We need a lid for the service window in a robot's base that also carries the brake release buttons and their electronics. Datum: the window's centre, x across, y up.

The window is 176×140. Four M6 threads lie round it at 198×162, and the flat frame allows a lid of 230×190. A foam gasket lies between.

On the lid:
- six push buttons with M12 necks, 17 mm collars outside and 14 mm hexagon nuts inside;
- a board of 100×70 with holes at 90×60;
- a battery holder 59 wide and 86 long, with two holes 74 apart along its length.

Board and holder sit inside, on pressed M3 standoffs with 4.2 mm shanks, and must pass through the window. A fitter presses the buttons from outside, in grinding dust. Quantity: 20 a year.

The lid carries little weight, so 2 mm mild steel sheet is enough. It is laser cut and painted, with no bends and no tool to pay for.

It measures 220 × 184 mm, which leaves 11 mm from each M6 hole's centre to the edge.

The inside decides the layout. The buttons stand in one row at y 46, 24 mm apart, so their 17 mm collars leave 7 mm between them. Below them the board is centred at x 30, y −24 and the battery holder at x −54, y −20. That leaves about 5 mm between the two, and both stay inside the 176 × 140 window. The whole unit can be wired on a bench and then put in.

Button holes are 12.3 mm. Six holes of 4.2 mm take the standoffs.

The six buttons look alike, and a press on the wrong one can let the arm fall on the fitter. So an engraved aluminium strip of 150 × 12 mm is glued on outside at y 64, after painting, 3.5 mm above the collars. Over each button it names the joint that the button frees, J1 to J6 from left to right, and it warns that the arm may drop. The buttons are wired in that order.

The model, in CadQuery:

```python
"""Service cover. Carries the six brake release buttons, the board and the backup cells"""

import cadquery as cq

CLEARANCE = {3: 3.4, 4: 4.5, 5: 5.5, 6: 6.6, 8: 9, 10: 11, 12: 13.5, 16: 17.5, 20: 22, 24: 25}

SERVICE_COVER = (220, 184)
COVER_T = 2
SERVICE_BOLTS = (198, 162)
SERVICE_BOLT_M = 6
BOARD_HOLES = (90, 60)
BOARD_AT = (30, -24)
BUTTONS = [(x, 46) for x in range(-60, 61, 24)]  # J1 to J6 from the left, seen from outside; a strip glued on at y 64 names them
CELL_AT = (-54, -20)
HOLDER_HOLES = [(0, -37), (0, 37)]


def corners(w, h):
    return [(x * w / 2, y * h / 2) for x in (-1, 1) for y in (-1, 1)]


def shifted(at, points):
    return [(at[0] + x, at[1] + y) for x, y in points]


STANDOFFS = shifted(BOARD_AT, corners(*BOARD_HOLES)) + shifted(CELL_AT, HOLDER_HOLES)
STANDOFF_D, BUTTON_M = 4.2, 12

cover = (
    cq.Workplane("XY")
    .rect(*SERVICE_COVER)
    .extrude(COVER_T)
    .edges("|Z")
    .fillet(6)
    .faces(">Z")
    .workplane(origin=(0, 0, COVER_T))
    .pushPoints(corners(*SERVICE_BOLTS))
    .hole(CLEARANCE[SERVICE_BOLT_M])
    .pushPoints(STANDOFFS)
    .hole(STANDOFF_D)
    .pushPoints(BUTTONS)
    .hole(BUTTON_M + 0.3)
)

result = cover
```
